- Drives the sweeping roller of a robot vacuum at 1,200 rpm. The owner pulls the roller out to clean it; this gear stays behind.
- Datum: roller axis; depth counts away from the roller, from the near face of a ball bearing with a 10 mm bore, 3 mm wide. Only the bearing's inner ring, 11.7 mm across, may be touched.
- The roller ends in a tapered square peg. It measures 6.0 mm at depth 0, shrinks to 5.5 and ends at 4.5. Its corners are rounded by 0.6 mm at depth 0 and 0.36 mm at its end. It swings in at a slant of up to 6.5°.
- Driving pinion: acetal, 12 teeth, module 0.8, 20°, shifted out by 0.3, on a shaft 14.4 mm away, from depth 3.15. A disc on that shaft begins at 6.9 and overlaps this gear.
- Peak torque 0.2 N m.
- 100,000 a year.

The bearing, the peg and the pinion all meet within 7 mm, so one moulding does three jobs.

Its hub is pressed into the bearing, 10.06 mm in a 10 mm bore, with a bevel to start it. A shoulder of 11.4 mm touches the inner ring alone and holds the teeth off the rest.

Inside the hub, a square socket takes the peg. It is 6.4 mm wide at its mouth and 5 mm deep, loose enough for the peg to enter at a slant. Rounded corners leave 0.8 mm of wall towards the bearing, which backs it up. The socket's closed end keeps hair out of the gears.

The shaft distance gives 24 teeth, shifted in by 0.3. They are 3.45 mm wide and end 0.3 mm before the disc. At 0.2 N m they carry 21 N, or 21 / (3.45 × 0.8 × 0.3) = 25 MPa, which suits nylon if the roots are rounded. A nylon tooth cracks from a sharp corner, so each root corner has a radius of 0.2 mm. The pinion's tips stay 0.2 mm off the roots, so they clear it. Nylon also runs well against the acetal pinion.

CAD program (FreeCAD, mm):

```python
"""Roller gear. Its hub runs in a ball bearing and takes the roller's square.
Depth 0 of the brief is z = -1 here, and z rises with depth."""

import FreeCAD as App
import Part
from FreeCAD import Vector
from math import acos, cos, degrees, hypot, pi, radians, sin, tan


def polar(length, angle):
    return Vector(length * cos(radians(angle)), length * sin(radians(angle)), 0)


DRAFT = 1
LEAD_IN = 0.3  # at the mouth of each press fit
SHIFT = 0.3
BACKLASH = 0.1
ROOT_R = 0.2  # at the teeth's roots, for nylon cracks from a sharp corner
ROLLER_STAGE = (0.8, 24)  # module and number of teeth: 2 to 1 from the pinion
DRIVE_PLATE = 2
BELT_PLANE = 7
NOSE_SQUARE = 6


def tile(width, r, z):
    """A square wire with rounded corners at height z."""
    c = width / 2 - r
    centres = [Vector(c, c, z), Vector(-c, c, z), Vector(-c, -c, z), Vector(c, -c, z)]
    edges = []
    for k in range(4):
        end = polar(r, 90 * k + 90)
        edges += [Part.makeCircle(r, centres[k], Vector(0, 0, 1), 90 * k, 90 * k + 90),
                  Part.makeLine(centres[k] + end, centres[(k + 1) % 4] + end)]
    return Part.Wire(edges)


def pocket(width, r, start, end):
    """A rounded square from start up to end, narrowing by the draft angle."""
    inset = (end - start) * tan(radians(DRAFT))
    return Part.makeLoft([tile(width, r, start), tile(width - 2 * inset, r - inset, end)], True, True)


def teeth(module, count, shift):
    """Involute spur gear with a tooth on the x axis."""
    pitch = module * count / 2
    base, root, tip = pitch * cos(radians(20)), pitch + module * (shift - 1.25), pitch + module * (shift + 1)
    roll = lambda r: tan(acos(min(base / r, 1))) - acos(min(base / r, 1))
    half = lambda r: degrees((module * (pi / 2 + 2 * shift * tan(radians(20))) - BACKLASH / 2) / (2 * pitch) + roll(pitch) - roll(r))
    levels = (root, (max(root, base) + tip) / 2, tip)
    edges = []
    for k in range(count):
        at, step = 360 * k / count, 360 / count
        rise, fall = [polar(r, at - half(r)) for r in levels], [polar(r, at + half(r)) for r in levels[::-1]]
        edges += [Part.Arc(*rise).toShape(), Part.makeLine(rise[2], fall[0]), Part.Arc(*fall).toShape(),
                  Part.makeLine(fall[2], polar(root, at + step - half(root)))]
    return Part.Face(Part.Wire(edges))


low, high = DRIVE_PLATE + 0.15, BELT_PLANE - 1.4
gear = teeth(*ROLLER_STAGE, -SHIFT).extrude(Vector(0, 0, high - low))
gear.translate(Vector(0, 0, low))
upright = [e for e in gear.Edges if e.BoundBox.ZLength > 1]
upright.sort(key=lambda e: hypot(e.CenterOfMass.x, e.CenterOfMass.y))
gear = gear.makeFillet(ROOT_R, upright[:2 * ROLLER_STAGE[1]])  # two root corners to each tooth

gear = gear.multiFuse([
    Part.makeCone(5.03 - LEAD_IN, 5.03, LEAD_IN, Vector(0, 0, -1)),
    Part.makeCylinder(5.03, DRIVE_PLATE + 1 - LEAD_IN, Vector(0, 0, LEAD_IN - 1)),
    Part.makeCylinder(11.4 / 2, low - DRIVE_PLATE, Vector(0, 0, DRIVE_PLATE)),
]).removeSplitter()
gear = gear.cut(pocket(NOSE_SQUARE + 0.4, 0.7, -1, 4))

result = gear
Part.show(result)
```
